A massage chair's footrest is pushed in and out by a slim actuator, and this piece holds the rod's end to the leg frame. The rod is 20 mm thick and ends in a fork with a slot of 6.4 mm and a 10 mm cross pin. From the pin's axis, the underside of a horizontal steel plate of the leg frame lies 64 mm further along the rod's line. The slot runs 24 mm back from the pin. The actuator gives 750 N, 1,000 N at its peak, pushing and pulling along the rod; separate guides take all side loads. The surroundings are dry but dusty. Each chair has two legs, which makes 3,000 a year.

The fork settles the thickness. A 6 mm plate with 0.07 mm of powder on each face leaves about a quarter of a millimetre in the 6.4 mm slot.

It is laser-cut from S235, welded on edge to the frame's plate and coated with it. The pin's hole is 10.2 mm. Beyond the pin the tab goes on for 13 mm, so 11 mm stay free to the bottom of the slot.

The load is small: beside the hole there are about 113 mm² of steel, so 1,000 N makes 9 MPa. The shape serves the weld instead. From 29 mm at the pin the tab widens to 44 mm at the plate, which gives a longer seam and steadies the pin sideways. The fork's own holes keep the pin square to the rod, but the tab must be welded square to the plate, or it binds in the slot. The lower corners are rounded by 12 mm.

The model, in CadQuery:

```python
"""Stretch tab. The pin's axis is at x = 0, y = -170, and the underside of the frame's plate at y = -106; y runs along the rod, toward that plate."""

import cadquery as cq

STRETCH_DRIVE = dict(closed=270, stroke=150, tube=26, can=30, can_l=58)
ROD_PIN = 10
LEVER_T = 6
YOKE_LOW = -106
STRETCH_ANCHOR = -440
STRETCH_PIN = STRETCH_ANCHOR + STRETCH_DRIVE["closed"]

outline = [(-13, STRETCH_PIN - 13), (13, STRETCH_PIN - 13), (22, YOKE_LOW), (-22, YOKE_LOW)]

result = (
    cq.Workplane("XY")
    .polyline(outline)
    .close()
    .extrude(LEVER_T)
    .edges("|Z")
    .edges("<Y")
    .fillet(12)
    .faces(">Z")
    .workplane(origin=(0, STRETCH_PIN, 0))
    .hole(ROD_PIN + 0.2)
)
```
